Under a sanding head's fan chamber, a cover must lead the suction to the orbiting pad carrier, so that air comes through the pad and not from the side.

Datum: the chamber's open face; plus runs toward the pad.
- Chamber: 84 mm square with 8 mm corners, bore 79 mm. Four M4 countersunk screws on a 100 mm circle, at the corners, go through cover and chamber into the head.
- Fan: 70 mm across up to +4, narrowing to 58 mm at +8, at 12,000 rpm.
- Pad carrier: flat top 62 mm across at +11.7. Its hub, 36 mm across, passes up into the fan. All of it orbits 1.25 mm off the axis.
- Dust rises through eight 7 mm holes in the carrier, on a 46 mm circle.
- Nothing may touch what moves.
- Abrasive wood dust, knocks from door edges.
- 900 a year.

The cover can't seal against a carrier that orbits, so it comes close instead. It ends 11 mm from the chamber, 0.7 mm short of the carrier's flat top. A flat lip with a 55 mm throat faces that top, so air from the side has to creep through a narrow slit, while the dust holes open into the throat.

Above the lip, the inside widens from 62 mm to the chamber's 79 mm. This cone follows the sloping fan with 2 mm of radial gap at its tip. The walls are about 2 mm thick.

A square flange, 3 mm thick, matches the chamber's outline and takes the four countersunk screws at its corners, so no heads stand out toward the door.

Glass-filled PA6 withstands knocks and dust. The throat is a thin lip inside a cone, open to both sides, so a two-part mould parted at the flange forms it without slides.

CAD program (build123d, mm):

```python
"""Fan shroud. It narrows to the waist, where it all but touches the carrier, so that the fan draws through the pad.

z runs toward the pad, and the chamber's open face lies at z = 114."""

import math
from collections import namedtuple
from build123d import *

SUNK = 0.4  # countersunk heads lie this far under the flange's face
PITCH = {2.5: 0.45, 3: 0.5, 4: 0.7, 5: 0.8, 6: 1, 8: 1.25, 10: 1.5, 12: 1.75, 16: 1.5, 23: 1}
CLEARANCE = {2.5: 2.9, 3: 3.4, 4: 4.5, 5: 5.5, 6: 6.6, 8: 9, 10: 11}
SUNK_HEAD = 2.24  # ISO 10642: head over thread
ADAPTER_LENGTH = 48
SANDER_WIDTH, SANDER_CORNER, SANDER_LENGTH = 84, 8, 44
SKIRT_LENGTH = 22
SKIRT_ROOM = 79
SKIRT_PCD = 100
MOULD_DRAFT = 0.6
SHROUD_FLANGE, SHROUD_LENGTH, WAIST_D = 3, 11, 62
SHROUD_WALL = 2
SHROUD_THROAT = 55
Z_SKIRT = ADAPTER_LENGTH + SANDER_LENGTH
Z_SHROUD = Z_SKIRT + SKIRT_LENGTH
UP = (Align.CENTER, Align.CENTER, Align.MIN)
DOWN = (Align.CENTER, Align.CENTER, Align.MAX)
Holes = namedtuple("Holes", "kind d pcd count start z way depth through", defaults=[False])
Radial = namedtuple("Radial", "kind d across count start z depth through pitch", defaults=[False, None])


def polar(radius, angle, z=0):
    return (radius * math.cos(math.radians(angle)), radius * math.sin(math.radians(angle)), z)


def angles(holes):
    return [holes.start + 360 * k / holes.count for k in range(holes.count)]


def mouths(holes):
    """A place for each hole, on the face that it enters, with z pointing out of the material."""
    if isinstance(holes, Radial):
        return [Rot(0, 0, a) * Pos(holes.across / 2, 0, holes.z) * Rot(0, 90, 0) for a in angles(holes)]
    return [Pos(polar(holes.pcd / 2, a, holes.z)) * Rot(180 * (holes.way > 0), 0, 0) for a in angles(holes)]


def tap_drill(thread, depth):
    """Diameter and depth of the hole under a blind thread."""
    return round(thread - PITCH[thread], 2), depth + 2 * PITCH[thread]


def drills(patterns):
    """What the drills, taps and countersinks of these patterns take away."""
    cutters = []
    for holes in patterns:
        over = 0.3 * isinstance(holes, Radial)
        with BuildPart() as cutter:
            with Locations((0, 0, over)):
                Cylinder((CLEARANCE[holes.d] if holes.kind == "sink" else holes.d) / 2, holes.depth + over, align=DOWN)
                if holes.kind == "sink":
                    mouth = SUNK_HEAD * holes.d / 2 + SUNK + over
                    Cone(1, mouth, mouth - 1, align=DOWN)
            if holes.kind == "tap" and not holes.through:
                core, depth = tap_drill(holes.d, holes.depth)
                Cylinder(core / 2, depth, align=DOWN)
            if holes.kind == "ream" and not holes.through:
                Cylinder(holes.d / 2 - 0.1, holes.depth + 0.6, align=DOWN)
        cutters += [at * cutter.part.solid() for at in mouths(holes)]
    return cutters


def turned(section, holes=()):
    """A half section revolved about z, and drilled."""
    cutters = drills(holes)
    with BuildPart() as piece:
        with BuildSketch(Plane.XZ):
            Polygon(*section, align=None)
        revolve(axis=Axis.Z)
        if cutters:
            add(cutters, mode=Mode.SUBTRACT)
    return piece.part


def thread_depth(length, grip, thread):
    """How deep a hole is tapped for a screw of that length through that grip."""
    return math.ceil(2 * (length - grip + 1.5 * PITCH[thread])) / 2


SKIRT_SCREWS = Holes("tap", 4, SKIRT_PCD, 4, 45, Z_SKIRT, -1, thread_depth(35, SKIRT_LENGTH + SHROUD_FLANGE - SUNK, 4))
SHROUD_SCREWS = SKIRT_SCREWS._replace(kind="sink", z=Z_SHROUD + SHROUD_FLANGE, depth=SHROUD_FLANGE, through=True)


def shroud_room():
    end, room, waist, throat = Z_SHROUD + SHROUD_LENGTH, SKIRT_ROOM / 2, WAIST_D / 2, SHROUD_THROAT / 2
    return turned([(0, Z_SHROUD), (room, Z_SHROUD), (room, Z_SHROUD + SHROUD_WALL), (waist, end - SHROUD_WALL), (throat, end - SHROUD_WALL), (throat, end), (0, end)])


hollows = [shroud_room(), *drills([SHROUD_SCREWS])]
with BuildPart() as shroud:
    with BuildSketch(Plane.XY.offset(Z_SHROUD)):
        RectangleRounded(SANDER_WIDTH, SANDER_WIDTH, SANDER_CORNER)
    extrude(amount=SHROUD_FLANGE, taper=MOULD_DRAFT)
    with Locations((0, 0, Z_SHROUD + SHROUD_FLANGE)):
        Cone(SKIRT_ROOM / 2 + SHROUD_WALL, WAIST_D / 2 + 0.5, SHROUD_LENGTH - SHROUD_FLANGE, align=UP)
    add(hollows, mode=Mode.SUBTRACT)

result = shroud.part
```
